A 100 kHz transformer lies flat on a circuit board, and this part carries its windings, core and pins.

Datum: the core's axis, at this part's mid-length. The board's top is 13 below.

- ETD 39 core: round leg 12.5, window 30.1 across and 29.2 long. Its end backs are 12.5 high. The core is bonded against one flange, 0.5 off the middle, so they reach out to 19.3 at the end with the pins at 3.2 and 8.6, and to 20.3 at the other.
- Windings and their insulation need 25.4 of length and a radius of 14.4. The board has a window for them, 29.6 x 15.
- Eight 1.2 pins, knurled where they sit in this part, pressed in and then soldered with the wire on them. They stand 26 from the middle: at one end 3.2 and 8.6 either side of the axis, at the other 7 and 12.
- Leads run out under the core to the pins: 2.0 across at 3.2 either side and 8.5 down; 3.0 across at 9.5 either side and 8.3 down; and fine wire at 8 either side and 6.9 down.
- 100,000 a year.

Pins that are soldered while pressed into plastic work loose if it softens, so I choose a thermoset, phenolic, and mould it. The tool parts through the axis, with a slide at each end for the bore and lead openings.

The tube is 15.7 outside. Its bore is 13.0 in the middle and opens to 13.3 at the ends for the slides, which leaves a wall of at least 1.2. Flanges 28.9 across and 1.4 thick stand 25.4 apart, and the 28.2 between their outer faces fits the core's window with 1 to spare. They thin slightly away from the parting so that the tool releases.

Each flange runs down into a foot 26 wide and a pin rail 3.1 high, which reaches out past the core to the pins. Openings of 2.5 x 2.6 and 3.9 x 3.3 above the rail pass the leads. The ribs left between them stiffen the rail and end 0.05 below the core's backs. Pin holes are 1.195, a light press.

The part in FreeCAD (millimetres):

```python
"""Coil former. ETD 39, lying, with a pin rail at each end."""

import math

import FreeCAD as App
import Part
from FreeCAD import Vector

SIDES = (-1, 1)
DRAFT = 0.6
FORMER_BORE, FORMER_TUBE, FORMER_FLANGE, FORMER_L, FLANGE_T, FORMER_TAPER = 13, 15.7, 28.9, 28.2, 1.4, 0.14
AXIS_H, FOOT_W, RAIL_W, RAIL_H, RAIL_END, RIB_L, RIB_H = 13, 26, 31, 3.1, 29.6, 6, 6.7
PIN_D = 1.2
PIN_GRIP = 0.005
PIN_ROW = 26
PRIMARY_Y, AUXILIARY_Y, SECONDARY_Y, PIN_PAIR = 3.2, 8.6, 9.5, 5  # each secondary bundle has pins of its own
LEAD_GATES = ((PRIMARY_Y, 2.5, 2.6), (SECONDARY_Y - 0.2, 3.9, 3.3))  # from the middle, wide, high
PRIMARY_PINS, AUXILIARY_PINS = ([(PIN_ROW, -s * y, -AXIS_H) for s in SIDES] for y in (PRIMARY_Y, AUXILIARY_Y))
SECONDARY_PINS = [(-PIN_ROW, -s * SECONDARY_Y + k * PIN_PAIR / 2, -AXIS_H) for s in SIDES for k in SIDES]
FORMER_PINS = PRIMARY_PINS + AUXILIARY_PINS + SECONDARY_PINS

X = Vector(1, 0, 0)
half, rim = FORMER_L / 2, FORMER_FLANGE / 2


def prism(points, width):
    """Extrude an outline of (x, z) points to a width centred on y = 0."""
    corners = [Vector(x, -width / 2, z) for x, z in points]
    return Part.Face(Part.makePolygon(corners + corners[:1])).extrude(Vector(0, width, 0))


def rectangle(x, y0, y1, z0, z1):
    """Closed rectangular wire across the x axis."""
    return Part.makePolygon([Vector(x, y0, z0), Vector(x, y1, z0), Vector(x, y1, z1), Vector(x, y0, z1),
                             Vector(x, y0, z0)])


# the flange thins away from the parting
flange = prism([(half - FLANGE_T, 0), (half - FLANGE_T + 2 * FORMER_TAPER, -2 * rim), (half, -2 * rim),
                (half, 2 * rim), (half - FLANGE_T + 2 * FORMER_TAPER, 2 * rim)], 2 * FORMER_FLANGE)
outline = Part.makeCylinder(rim, half, Vector(), X)
outline = outline.fuse(Part.makeBox(half, FOOT_W, AXIS_H, Vector(0, -FOOT_W / 2, -AXIS_H)))
gates = [Part.makeBox(half, width, height, Vector(0, s * y - width / 2, RAIL_H - AXIS_H))
         for y, width, height in LEAD_GATES for s in SIDES]
flange = flange.common(outline.removeSplitter()).cut(gates)

tube = Part.makeCylinder(FORMER_TUBE / 2, half, Vector(), X)

# ribs between the leads carry the rail and the core
rib_sides = [FOOT_W / 2]
for y, width, _ in LEAD_GATES:
    rib_sides += [y - width / 2, y + width / 2]
rib_sides = sorted(s * y for s in SIDES for y in rib_sides)
rib_top, rib_bottom = RIB_H - AXIS_H, RAIL_H / 2 - AXIS_H
inset = RIB_L * math.tan(math.radians(DRAFT))
ribs = []
for y0, y1 in zip(rib_sides[::2], rib_sides[1::2]):
    root = rectangle(half, y0, y1, rib_bottom, rib_top)
    tip = rectangle(half + RIB_L, y0 + inset, y1 - inset, rib_bottom + inset, rib_top - inset)
    ribs.append(Part.makeLoft([root, tip], True, True))

# pin rail
rail = prism([(half, -AXIS_H), (RAIL_END, -AXIS_H), (RAIL_END, RAIL_H - FORMER_TAPER - AXIS_H),
              (half, RAIL_H - AXIS_H)], RAIL_W)

former = flange.multiFuse([tube, rail] + ribs).removeSplitter()
former = former.cut(Part.makeCone(FORMER_BORE / 2, FORMER_BORE / 2 + 2 * FORMER_TAPER, FORMER_L, Vector(), X))
former = former.fuse(former.mirror(Vector(), X)).removeSplitter()
former = former.cut([Part.makeCylinder((PIN_D - PIN_GRIP) / 2, RAIL_H, Vector(*pin)) for pin in FORMER_PINS])

result = former
Part.show(result)
```
